A snow blade's push arm needs a pivot ahead of the frame. Design the piece that holds it, one for each side; 800 a year.

Datum: the pivot axis, y rearward, z up. The frame's side plate starts at y 75. It has 9 mm holes at y 95 and 140, both at z 5, with M8 nuts welded inside. A shelf stands out from the plate from y 110 rearward, its top at z -17. The track runs 17 outside the plate, from y 26 rearward, and must miss the bolt heads, which are 8.1 high.

The arm turns on a sleeve 17.9 outside and 10.2 inside, clamped against your outer face by an M10 bolt. The arm's middle plane is 3 outside that face.

Worst load at the pivot: 2,100 N rearward with 650 N upward. Mud, salt and knocks.

The track sets the thickness. With 5 mm plate the bolt heads stand 13.1 out and miss the track by 3.9.

The plate is 44 high round the pivot. Behind, it narrows to 34, which keeps its lower edge 5 above the shelf. It lies flat on the side plate, with two 9 mm holes for the bolts and a 10.3 hole for the pivot.

At the first bolt the upward load makes 650 N × 95 mm = 62 N m. With the hole taken out, 945 mm³ remain, so 65 MPa; the push adds 17. The arm also runs 5.5 off this plate's middle, which bends it outward, away from the frame's edge, so the first bolt has to hold it. Beside the hole 25 mm of width remain: 2,100 × 5.5 / (25 × 5²/6) = 111 MPa. S355 covers the sum, 193 MPa.

The shape is flat, so it is laser cut with nothing to fold. Edges are tumbled and the rest is powder coated. The clamped faces stay bare, as paint would creep and loosen the bolts.

The part in build123d (millimetres):

```python
"""Blade lug, drawn at its y and z in the machine, with its inner face at x 0: the pivot axis lies at y -440, z 161."""

import math
from build123d import *

CLEAR = {3: 3.4, 4: 4.5, 5: 5.5, 6: 6.6, 8: 9, 10: 11, 12: 12.5, 20: 20.5}  # holes for screws
WEB_FRONT_Y = -365
BLADE_PIVOT = (-440, 161)
LUG_T, LUG_W, LUG_TAIL, LUG_BOLTS = 5, 44, 34, [(y, 166) for y in (-345, -300)]


def outline(points, mode=Mode.ADD):
    """Adds a polygon to the sketch; a third number rounds that corner."""
    corners, edges = [], []
    for before, here, after in zip(points[-1:] + points[:-1], points, points[1:] + points[:1]):
        p = Vector(*here[:2])
        if len(here) == 2:
            corners.append((p, p))
            continue
        a, b = (Vector(*before[:2]) - p).normalized(), (Vector(*after[:2]) - p).normalized()
        half = math.radians(a.get_angle(b)) / 2
        back = here[2] / math.tan(half)
        corners.append((p + a * back, p + b * back))
        edges.append(Edge.make_three_point_arc(p + a * back, p + (a + b).normalized() * (here[2] / math.sin(half) - here[2]), p + b * back))
    edges += [Edge.make_line(a[1], b[0]) for a, b in zip(corners, corners[1:] + corners[:1]) if (a[1] - b[0]).length > 1e-6]
    add(Face(Wire.combine(edges)[0]), mode=mode)


def holes(d, *places):
    with Locations(*places):
        Circle(d / 2, mode=Mode.SUBTRACT)


(y, z), half, end = BLADE_PIVOT, LUG_W / 2, LUG_BOLTS[1][0] + LUG_TAIL / 2
with BuildPart() as lug:
    with BuildSketch(Plane.YZ):
        tail = z + half - LUG_TAIL
        outline([(y - half, z + half, half - 1), (y - half, z - half, half - 1), (WEB_FRONT_Y - 10, z - half, 20), (LUG_BOLTS[0][0], tail, 20), (end, tail, 12), (end, z + half, 12)])
        holes(CLEAR[8], *LUG_BOLTS)
        holes(10.3, BLADE_PIVOT)
    extrude(amount=LUG_T)

result = lug.part
```
